We need 2,000 hubs a year that carry a ring motor's magnets and drive a brake disc on a 17 mm hollow shaft. The datum is the front face of the rear ball bearing, 26 mm outside, whose inner ring is 19.9 across; the hub bears on that ring only. The 1 mm brake disc sits from 1.5 to 2.5 and slides on a square; it is fitted last, over the bearing, between plates of 30 mm bore that end at 4.5. Sixteen arc magnets, 14.5 mm inner radius, 2 thick and 10 long, start at 7.8. A 2 x 2 x 8 key, centred at 4.5, reaches radius 9.7. A 19.6 mm sleeve, which clamps the hub, bears at 9. Torque peaks at 0.6 N·m and speed at 2,975 rpm.

The magnets need iron behind them, so the hub is free-cutting steel. Drum and bore are turned in one chucking, which keeps the magnets true to the shaft.

Under the magnets the drum is 29 mm outside and 25 inside. Half a magnet's width, 2.6 mm at about 1 T, flows into this 2 mm wall and gives about 1.3 T, short of saturation. More metal would only add inertia. A 31 mm collar sets the magnets' start.

The square is 26.4 mm across flats, because the disc must first pass over the 26 mm bearing. Its corners are turned to 28.4, which clears the 30 mm plates by 0.8 a side. A conical nose narrower than the flats leads the disc on.

The 17.05 mm bore leaves room for adhesive beside the key. The broached keyway points at a corner of the square, where 4.4 mm of steel remains. A 19.6 mm foot, 0.3 high, keeps the hub off the bearing's outer ring.

The part in build123d (millimetres):

```python
"""Rotor hub. A bell that is the magnets' back iron; the brake disc slides on its square, whose conical nose is narrower than the flats and leads the disc on."""

import math
from build123d import *

ROUND = "round"
LEAD = 0.3
BOND = 0.05
STACK_H = 10
MAGNET_T = 2
ROTOR_D = 29
Z_STACK = 33.8
MOTOR_BEARING = (17, 26, 5)
SHAFT_D, SEAT_D, BEARING_W = MOTOR_BEARING
ABUT_D = 19.6
KEY_W = 2
KEYWAY_R = 9.8
SQUARE_AF, SQUARE_D, SQUARE_H, SQUARE_TURN = 26.4, 28.4, 4.5, 45  # wider than the rear bearing, which the brake passes over
SQUARE_NOSE_D, SQUARE_NOSE_H, ROTOR_RELIEF, ROTOR_BORE, ROTOR_BOSS_H = 25.6, 1.3, 0.3, 25, 9
Z_REAR_BEARING = 21
Z_ROTOR = Z_REAR_BEARING + BEARING_W


def contour(section):
    """A section with its chamfers and fillets worked out: (radius, z, centre of the arc that ends there or None)."""
    points, out = [Vector(d / 2, z) for d, z, *_ in section], []
    for k, (point, (_, _, *edge)) in enumerate(zip(points, section)):
        back, ahead = (points[k - 1] - point).normalized(), (points[(k + 1) % len(points)] - point).normalized()
        if not edge:
            out.append((point.X, point.Y, None))
            continue
        half = math.acos(back.dot(ahead)) / 2
        leg = edge[0] / math.tan(half) if ROUND in edge else edge[0]
        start, end, centre = point + back * leg, point + ahead * leg, point + (back + ahead).normalized() * edge[0] / math.sin(half)
        out += [(start.X, start.Y, None), (end.X, end.Y, (centre.X, centre.Y) if ROUND in edge else None)]
    return out


def half_section(section):
    """The sketch that is revolved about z."""
    points = contour(section)
    with BuildSketch(Plane.XZ) as sketch:
        with BuildLine():
            for (*start, _), (*end, centre) in zip(points[-1:] + points, points):
                a, b = Vector(*start), Vector(*end)
                if centre:
                    c = Vector(*centre)
                    ThreePointArc(a, c + ((a + b) / 2 - c).normalized() * (a - c).length, b)
                elif (b - a).length > 1e-6:
                    Line(a, b)
        make_face()
    return sketch.sketch


MAGNET_SEAT = Z_STACK - Z_ROTOR
ROTOR_H = MAGNET_SEAT + STACK_H
ROTOR_SECTION = [(SHAFT_D + BOND, 0, LEAD), (ABUT_D, 0), (ABUT_D, ROTOR_RELIEF), (SQUARE_NOSE_D, ROTOR_RELIEF), (SQUARE_D, ROTOR_RELIEF + SQUARE_NOSE_H),
                 (SQUARE_D, MAGNET_SEAT - 1), (ROTOR_D + MAGNET_T, MAGNET_SEAT - 1), (ROTOR_D + MAGNET_T, MAGNET_SEAT), (ROTOR_D, MAGNET_SEAT), (ROTOR_D, ROTOR_H, LEAD),
                 (ROTOR_BORE, ROTOR_H, LEAD), (ROTOR_BORE, ROTOR_BOSS_H), (SHAFT_D + BOND, ROTOR_BOSS_H, LEAD)]


def rotor_square():
    with BuildSketch() as sketch:
        Rectangle(SQUARE_AF, SQUARE_AF, rotation=SQUARE_TURN)
    return sketch.sketch


with BuildPart() as hub:
    revolve(half_section(ROTOR_SECTION), Axis.Z)
    with BuildSketch():
        Circle(SQUARE_D)
        add(rotor_square(), mode=Mode.SUBTRACT)
    extrude(amount=SQUARE_H, mode=Mode.SUBTRACT)
    Box(KEYWAY_R, KEY_W, ROTOR_H, align=(Align.MIN, Align.CENTER, Align.MIN), mode=Mode.SUBTRACT)

result = hub.part
```
